- Needed: 400 a year, two per tracked robot, ideally one part for both sides.
- Job: stiffen a 2 mm hull wall round an overhung drive, and hold the bush that stops the gearmotor turning.
- Datum: drive axis at the wall's inner face, mm.
- Bearing housing: 52 diameter through wall and plate; four M6 on a 70 circle, straight above, below and to both sides.
- Bush eye: vertical axis 42 inboard, above the drive axis; 27 spigot, with its shoulder resting 95 up.
- Floor 57.5 below the axis; hull end panel 60 away along the hull, with a 10 bevel at its foot.
- The gearmotor's screw heads come within 6.9 of the wall.
- Loads: 1200 N along the hull, 56.5 outboard; 500 N along the hull at the eye.

Two jobs meet here: a flat doubler on the wall and a shelf for the eye. One laser-cut, bent angle does both. I use 3 mm S355, which brings the wall to 5 mm under the housing and leaves 3.9 mm to the gearmotor's screw heads.

The foot is 119.4 mm wide, 0.3 mm short of the end panel, and stands on the floor. The drive's load can therefore spread into floor, end and wall through welds. Its lower corners are cut by 10 mm to follow the panel's bevel. Above the housing it narrows to 40 mm.

The top bends inboard, with its upper face 95 mm above the axis. A 27.2 mm hole in it locates the eye's spigot for welding, and 20 mm of sheet lies beyond the hole's centre. Four 8 mm holes take M6 weld nuts, so the housing's screws can be driven from outside.

The plate is the same fore and aft of the drive axis, so the same part fits both walls.

The model, in build123d:

```python
"""Motor plate. Doubles the wall under the overhung sprocket, and carries the eye for the torque arm's bush in its flange.

The origin is on the drive axis, at the plate's inboard face: 3 mm inboard of the wall's inner face. y is up, and z points outboard."""

from build123d import *

SHEET = 2
BEND_R = 2
HEAVY, HEAVY_BEND_R = 3, 6  # the sheet of motor plates and torque arms
HEAVY_BEND_OUT = HEAVY_BEND_R + HEAVY
BELT = 5
PITCH_R = 90
BLOCK_H = 7
AXLE_Z, DRIVE_Y = PITCH_R + BELT / 2 + BLOCK_H, 183
HULL_X = 132
HULL_Y = 245
FLOOR_Z = 40
BEVEL = 10
WALL_X = HULL_X - SHEET
NUT_SEAT = 8
LASER_PLAY = 0.2
PANEL_PLAY = 0.5
WHEEL_SCREWS = 4
HOUSING_D = 52
FLANGE_D = 86
HOUSING_PCD = 70
HOUSING_CLOCK = Rot(0, 0, 45)
ARM_W = 40
ARM_TOP = 85
ARM_END = 20
BUSH_X = 88
EYE_SPIGOT = 27
MOTOR_PLATE_X, MOTOR_PLATE_TOP, WELD_GAP = WALL_X - HEAVY, ARM_TOP + 10, 0.3
FLOOR_TOP = FLOOR_Z + SHEET


def outline(*corners, plane=Plane.XY):
    """A polygon through corners (x, y), or (x, y, radius) where it is rounded."""
    with BuildSketch(plane) as shape:
        Polygon(*[corner[:2] for corner in corners], align=None)
        for x, y, radius in [corner for corner in corners if len(corner) == 3]:
            fillet(shape.vertices().sort_by_distance((x, y, 0))[0], radius)
    return shape.sketch


def bent(*corners, plane, sheet=SHEET):
    """Section of a bent sheet that lies to the left of a line of corners; a third number is an inside radius."""
    points = [Vector(corner[:2]) for corner in corners]
    lefts = [Vector(0, 0, 1).cross(b - a).normalized() for a, b in zip(points, points[1:])]
    near, far = [], []
    for corner, point, a, b in zip(corners, points, lefts[:1] + lefts, lefts + lefts[-1:]):
        other, turn = point + (a + b) * (sheet / (1 + a.dot(b))), a.cross(b).Z
        inside = corner[2] if len(corner) == 3 else BEND_R
        radii = [(inside + sheet,), (inside,)][::1 if turn > 0 else -1] if abs(turn) > 1e-6 else [(), ()]
        near.append((point.X, point.Y, *radii[0]))
        far.append((other.X, other.Y, *radii[1]))
    return outline(*near, *far[::-1], plane=plane)


def bolt_circle(diameter):
    return PolarLocations(diameter / 2, WHEEL_SCREWS, start_angle=45)


def housing_holes(screw_hole):
    """For the bearing housing's pilot and its four screws."""
    with BuildSketch() as holes:
        Circle((HOUSING_D + PANEL_PLAY) / 2)
        with Locations(HOUSING_CLOCK):
            with bolt_circle(HOUSING_PCD):
                Circle(screw_hole / 2)
    return holes.sketch


def motor_plate_face():
    """About the drive axis, up to the start of its bend; it stands on the floor, and reaches the end panel."""
    y, low, start = HULL_Y - SHEET - DRIVE_Y - WELD_GAP, FLOOR_TOP - AXLE_Z, MOTOR_PLATE_TOP - HEAVY_BEND_OUT
    half = [(y - BEVEL, low), (y, low + BEVEL), (y, FLANGE_D / 2, 10), (ARM_W / 2, start - 10, 10), (ARM_W / 2, start)]
    with BuildSketch() as face:
        add(outline(*half, *[(-y, *rest) for y, *rest in half[::-1]]))
        add(housing_holes(NUT_SEAT), mode=Mode.SUBTRACT)
    return face.sketch


face = motor_plate_face()
top = MOTOR_PLATE_TOP
reach = MOTOR_PLATE_X - BUSH_X
hole = EYE_SPIGOT + LASER_PLAY

with BuildPart() as plate:
    extrude(face, HEAVY)
    extrude(bent((top, -reach - ARM_END), (top, HEAVY, HEAVY_BEND_R), (top - HEAVY_BEND_OUT - 1, HEAVY), plane=Plane.YZ, sheet=HEAVY), ARM_W / 2, both=True)
    with BuildSketch(Plane.XZ.offset(-top)):
        with Locations((0, -reach)):
            Circle(hole / 2)
    extrude(amount=HEAVY, mode=Mode.SUBTRACT)

result = plate.part
```
